- Carries the tyre of a 3 kg court robot and joins it to the drive hub.
- Datum: the wheel's inner face, on the axle; depths run outward.
- Tyre: 94 mm bore, 20 mm wide, with an inner rib 4 mm wide and 1 mm high at mid-width.
- Hub: 24 mm flat seat at depth 14.5, an 8 mm pilot 2.5 mm long, three M3 threads on a 17 mm circle.
- Motor mount: a fixed 30 mm nose reaches 5 mm into the wheel. Clay must be kept from the shaft behind it.
- Cap: stands at depth 12.3 on a radius of 31.7 mm; three hooks, 6 x 1 mm at a radius of 24 mm, catch at depth 9.8.
- Loads: 15 N on the tyre, 0.8 N m peak torque, 250 rpm.
- Outdoors, clay dust.
- 200 a year.

Hub seat, cap seat and tyre lie at three different depths, so the section is stepped: a 2.5 mm hub plate, a 2.5 mm web and a cone out to a 3 mm barrel. Sintered PA12 makes that in one piece without a tool. I build it axis upright so that it stays round.

A 1 mm groove in the barrel takes the tyre's rib and holds it sideways while the glue sets and after.

Against clay, a sleeve runs round the fixed nose with 0.8 mm of air and 5 mm of overlap. It also stiffens the hub plate.

The pilot hole is 8.3 mm, and three 3.4 mm holes take the clamping screws. Without any friction each would carry 0.8 N m / (3 x 8.5 mm) = 31 N, which is little. Three slots of 2.4 x 6.6 mm let the cap's hooks through. Eighteen 3.5 mm holes ring the cone.

The model, in CadQuery:

```python
"""Wheel rim."""

import math
import cadquery as cq

SINTER_PLAY = 0.3  # of a bought or machined part in a sintered hole
WHEEL_W = 20
RIM_R, DISH_R, DISH_FOOT_R = 47, 42.5, 32
WEB, HUB = (9.8, 12.3), (14.5, 17)  # the rim's web and hub, from the wheel's inner face
HUB_PILOT = 8
HUB_BOLTS = 17
DISH_HOLES, DISH_HOLE_D, DISH_HOLE_R, DISH_PHASE = 18, 3.5, 35.5, 15
BEAD_W, BEAD_H = 4, 1  # the tyre's rib in the rim
HOOK_R = 24
HOOK_W = 6
HOOK_T = 1
NOSE_D = 30


def slant(angle):
    return math.cos(math.radians(angle)), math.sin(math.radians(angle))


HUB_SCREWS = [tuple(HUB_BOLTS / 2 * v for v in slant(angle)) for angle in (30, 150, 270)]

middle, barrel, sleeve = WHEEL_W / 2, RIM_R - 3, NOSE_D / 2 + 0.8
rim = (
    cq.Workplane("XZ")
    .polyline([
        (0, HUB[0]), (sleeve, HUB[0]), (sleeve, 0), (sleeve + 2, 0), (sleeve + 2, WEB[0]),  # hub, and the labyrinth's sleeve
        (DISH_FOOT_R + 1, WEB[0]), (barrel, WHEEL_W - 2), (barrel, 0), (RIM_R - 0.6, 0), (RIM_R, 0.6),
        (RIM_R, middle - BEAD_W / 2), (RIM_R - BEAD_H, middle - BEAD_W / 2), (RIM_R - BEAD_H, middle + BEAD_W / 2), (RIM_R, middle + BEAD_W / 2),
        (RIM_R, WHEEL_W), (DISH_R, WHEEL_W), (DISH_FOOT_R, WEB[1]), (sleeve + 3, WEB[1]), (sleeve + 1.5, HUB[1]), (0, HUB[1])])
    .close()
    .revolve(360, (0, 0), (0, 1))
)
holes = (
    cq.Workplane("XY")
    .circle((HUB_PILOT + SINTER_PLAY) / 2)
    .pushPoints(HUB_SCREWS)
    .circle(1.7)
    .polarArray(DISH_HOLE_R, DISH_PHASE, 360, DISH_HOLES)
    .circle(DISH_HOLE_D / 2)
    .polarArray(HOOK_R - 0.6, 0, 360, 3)
    .rect(HOOK_T + 1.4, HOOK_W + 0.6)
    .extrude(WHEEL_W)
)

result = rim.cut(holes)
```
